Ballast slab for the nose of a tow robot, one of six in a stack. The stack keeps the front castor on the floor while the robot pulls. One fitter loads the slabs by hand from above.

Datum: floor under the drive axle; x sideways, y rearward, z up, in mm.

1. The stack weighs at least 35 kg, with its centre at least 700 ahead of the axle.
2. It rests on ledges at z 352 with M10 threads at (±85, -850) and (±135, -745).
3. Side panels: inner faces at x ±112 at y -872 and ±187 at y -716.
4. A battery stands behind y -705, and a buffer bracket ahead of y -890.
5. Two hood ribs, x 55 to 59 on each side, come down to z 477 at y -872 and rise 0.35 per mm rearward. The hood must shut over any stack within tolerance.
6. Outdoors; 360 slabs a year.

Plain S235 plate is dense, cheap to cut and needs only four drilled holes. At 20 mm, one slab weighs about 6.6 kg, which a fitter can lower in with both hands, and six give 39 kg.

The outline is a trapezium that follows the side panels with 9 mm to spare sideways: 206 mm wide at the front, 356 mm at the rear, 156 mm long. That puts the centre about 785 mm ahead of the axle. The corners have 15 mm radii.

Six nominal slabs end at z 472, only 5 mm under the ribs at the front edge. Rolled and coated plate can add several millimetres more, and then the ribs would strike. So two notches, 20 mm wide and 36 mm deep, let the ribs pass with 8 mm on each side. Where the notches end, the ribs have already risen to about z 489.

The holes are 11 mm, so slabs with small errors still line up on the screws.

The part in CadQuery (millimetres):

```python
"""Counterweight. Keeps the castor on the floor under the full pull; it tapers with the nose and is notched for the hood's slope ribs.

x and y are measured from the drive axle, but z = 0 is the slab's underside, not the floor.
"""

import cadquery as cq

SIDES = (1, -1)  # left, right
CLEAR = {3: 3.4, 4: 4.5, 5: 5.5, 6: 6.6, 8: 9, 10: 11, 12: 13.5, 16: 17.5}
RIB_T = 4
SLOPE_RIB_X = 55
WEIGHT_Y = (-872, -716)
WEIGHT_HALF = (103, 178)
WEIGHT_T = 20
WEIGHT_SCREWS = [(85, -850), (135, -745)]
WEIGHT_NOTCH = (20, 36)
WEIGHT_HOLES = [(side * x, y) for side in SIDES for x, y in WEIGHT_SCREWS]


edge = list(zip(WEIGHT_HALF, WEIGHT_Y))
weight = (
    cq.Workplane("XY")
    .polyline(edge + [(-x, y) for x, y in edge[::-1]])
    .close()
    .extrude(WEIGHT_T)
    .edges("|Z")
    .fillet(15)
    .faces(">Z")
    .workplane(origin=(0, 0, WEIGHT_T))
    .pushPoints([(side * (SLOPE_RIB_X + RIB_T / 2), WEIGHT_Y[0]) for side in SIDES])
    .slot2D(2 * WEIGHT_NOTCH[1], WEIGHT_NOTCH[0], 90)
    .cutThruAll()
    .pushPoints(WEIGHT_HOLES)
    .hole(CLEAR[10])
)

result = weight
```
